- What it is for: a silver knee cap on a toy robot's leg panel. It is decoration only, but must not be pulled off.
- Coordinates: x across from the panel's centre line, negative on this side; y up from the hip pin; heights from the panel's face; all in mm.
- Two 2.6 mm holes at (-23, 38) and (-29.5, 39), in a 1.5 mm wall with leads 1 mm behind it.
- The thigh armour above leaves a notch with corners at (-18.4, 39.8), (-24.8, 52.2) and (-34, 42.6).
- The panel ends at y = 32.
- Folded, the robot's feet lie over the knee. The free height grows from 3 at y = 33 to 6.5 at y = 42.
- Quantity: 100,000 a year, for indoor use.

The free height sets the form. The cap is low at its foot, about 2 mm near y = 34, and rises to 4.3 mm at y = 41.5, where the folded feet leave more room. From there it slopes down into a point that fills the thigh's notch with a gap of about half a millimetre.

It is solid ABS with a 1.2 mm upright rim and plain facets above. That shape opens straight out of a two-plate tool, and silver paint makes the facets read.

Two 2.5 mm pegs, 2 mm long, go through the wall and are cemented. They set the angle as well as the place, and end 0.5 mm behind the wall, short of the leads.

The model, in build123d:

```python
"""Left knee. Here z counts from the hip pin, so the panel's face lies at z = 8.5."""

import functools
import math
from build123d import *

DRAFT = 1
PEG = 2.5


def spot(axis, p, q, level):
    if isinstance(axis, Plane):
        return axis.from_local_coords((p, q, level))
    return Vector({"X": (level, p, q), "Y": (p, level, q), "Z": (p, q, level)}[axis])


def corners(sketch):
    """Each corner with its radius, the ways to its neighbours, and half the angle between them."""
    for k, c in enumerate(sketch):
        at = Vector(c[0], c[1])
        back, on = ((Vector(n[0], n[1]) - at).normalized() for n in (sketch[k - 1], sketch[(k + 1) % len(sketch)]))
        yield at, c[2] if len(c) > 2 else 0, back, on, math.acos(max(-1, min(1, back.dot(on)))) / 2


def inset(sketch, by):
    turn = math.copysign(1, sum(a[0] * b[1] - a[1] * b[0] for a, b in zip(sketch, [*sketch[1:], sketch[0]])))
    moved = []
    for at, r, back, on, half in corners(sketch):
        inward = (Vector(-on.Y, on.X) + Vector(back.Y, -back.X)).normalized() * turn
        at += inward * (by / math.sin(half))
        moved.append((at.X, at.Y, r and max(r - by * math.copysign(1, inward.dot(back + on)), 0.2)))
    return moved


def cone(axis, at, d, a, b, draft=DRAFT):
    start, high = spot(axis, at[0], at[1], a), abs(b - a)
    plane = Plane(start, z_dir=spot(axis, at[0], at[1], b) - start)
    if not draft:
        return Solid.make_cylinder(d / 2, high, plane)
    return Solid.make_cone(d / 2, d / 2 - high * math.tan(math.radians(draft)), high, plane)


def facets(points):
    """The faceted body that is stretched over these points."""
    return ConvexPolyhedron(points, align=None, mode=Mode.PRIVATE).solid()


def feature(solids, twin=False, mode=Mode.ADD):
    solids = [s for shape in (solids if isinstance(solids, list) else [solids]) for s in shape.solids()]
    add(solids + ([s.mirror(Plane.YZ) for s in solids] if twin else []), mode=mode)


PANEL_IN = 7
PANEL_FACE = 8.5
KNEE_PEGS = [(23, 38), (29.5, 39)]


def crest(base, top, level):
    return facets([*((x, y, level) for x, y in base), *top])


def pegs(axis, places, a, b, d=PEG):
    """Pegs from a to b, with a lead-in at the tip."""
    tip = b - math.copysign(0.3, b - a)
    feature([s for at in places for s in (cone(axis, at, d, a, tip, 0), cone(axis, at, d, tip, b, 40))])


@functools.cache
def make_right_knee():
    edge = [(24.8, 51.6), (34.3, 41.3), (34.2, 34.2), (32.3, 32.6), (19.3, 32.6), (18.7, 38.7)]
    with BuildPart() as knee:
        feature(crest(edge, [*((x, y, 9.7) for x, y, _ in inset(edge, 0.2)), (26.6, 41.5, 12.8), (25.1, 49, 11.9), (27.4, 33.6, 10.6), (20.5, 38.8, 11.2)], PANEL_FACE))
        pegs("Z", KNEE_PEGS, PANEL_FACE, PANEL_IN - 0.5)
    return knee.part


make = make_right_knee

with BuildPart() as left:
    add(make())
    mirror(about=Plane.YZ, mode=Mode.REPLACE)

result = left.part
```
